- Forms the inner face and edges of a hollow guard, 490 mm high, that stands on a purge cabinet's deck to the right of a wafer carrier. Carriers up to 10 kg may bump it during hand loading.
- Datum: the guard's lower front inner corner; x outward, y to the rear, z up from the deck.
- A flat steel sheet, 1.21 mm thick, closes the outer side for good at x 38.8. Nothing inside can be reached afterwards.
- Two M5 bolts come up through the deck at x 19.7, y 32 and 127.
- The back wall ends at x -1, with its rear face at y 239.3. The guard ends level with it.
- A steel cap's flange lies against the guard's rear, held by an M4 screw from behind at x 19.7, z 471.5.
- No screw heads towards the carrier. Clean room, wiped. 30 a year.

This guard has to be smooth towards the carrier and is sealed for life, so the threads for its screws must already be in the shell.

It is one blank of 1.21 mm DC01 steel, laser cut and folded into a shallow box: a face of 239.3 x 490 mm with 38.8 mm flanges on all four sides. The flanges stiffen the face against bumps and give the outer sheet an edge to be welded to all round. Steel of the same thickness as that sheet makes the weld simple. Powder coat follows the welding.

The bottom flange has two 6.4 mm holes for M5 clinch nuts, and the rear flange one 5.4 mm hole for an M4. Pressed in before the box is closed, the nuts need no spanner inside, and the screws enter from below and behind, out of the carrier's sight.

The flanges stop short of each other at the corners, so they fold without colliding. Folding alone leaves each corner open, with a notch 2.4 mm square in the face and a slit between the flanges, where wiping would push dirt into the hollow. So all four corners are TIG welded shut before the outer sheet goes on, while a copper bar can still back the weld from inside. They are ground flush and their edges broken by hand before the powder coat. The program draws the corners closed.

CAD program (CadQuery, mm):

```python
"""Right wing shell: the guard's inner face and edges.

The origin is the middle of the face, on the carrier's side; x to the rear, y up, z outward.
The brief's datum, the lower front inner corner, is at (-119.64, -245, 0).
"""

import cadquery as cq

SHEET = 1.21
ALU = 2.28
TUBE = 38.1
CLINCH_HOLE = {4: 5.4, 5: 6.4}
WIDTH = 700
HEIGHT = 1370
DECK_Z = 880
SIDE_X = WIDTH / 2
WING_Y = -42
WALL_Y = 195
WALL_BACK = WALL_Y + ALU
WING = 40
FRAME_X = SIDE_X - SHEET
POST_X = FRAME_X - TUBE / 2
WING_AT = (SIDE_X - WING, (WING_Y + WALL_BACK) / 2, (DECK_Z + HEIGHT) / 2)
WALL_SCREW_Z = 1351.5
WING_BOLT_Y = (-10, 85)


def block(w, h, depth, r):
    """A block on z = 0 with its lower edges rounded."""
    return (
        cq.Workplane("XY")
        .box(w, h, depth, centered=(True, True, False))
        .edges("<Z")
        .fillet(r)
    )


def tray(w, h, depth, t):
    """A sheet on z = 0 with flanges folded up at all four sides; inside radius t.

    To fold freely, the bends stop 2 t short of each corner and the flanges t + 0.2.
    The corners are then welded shut and ground flush, as drawn here.
    """
    hollow = block(w - 2 * t, h - 2 * t, depth, t).translate((0, 0, t))
    return block(w, h, depth, 2 * t).cut(hollow)


w, h = WALL_BACK - WING_Y, HEIGHT - DECK_Z
hole_z = POST_X - WING_AT[0]

top_hole = (
    cq.Workplane("YZ", origin=(w / 2, 0, 0))
    .center(WALL_SCREW_Z - WING_AT[2], hole_z)
    .circle(CLINCH_HOLE[4] / 2)
    .extrude(-SHEET)
)
bolt_holes = (
    cq.Workplane("XZ", origin=(0, -h / 2, 0))
    .pushPoints([(y - WING_AT[1], hole_z) for y in WING_BOLT_Y])
    .circle(CLINCH_HOLE[5] / 2)
    .extrude(-SHEET)
)

result = tray(w, h, WING - SHEET, SHEET).cut(top_hole).cut(bolt_holes)
```
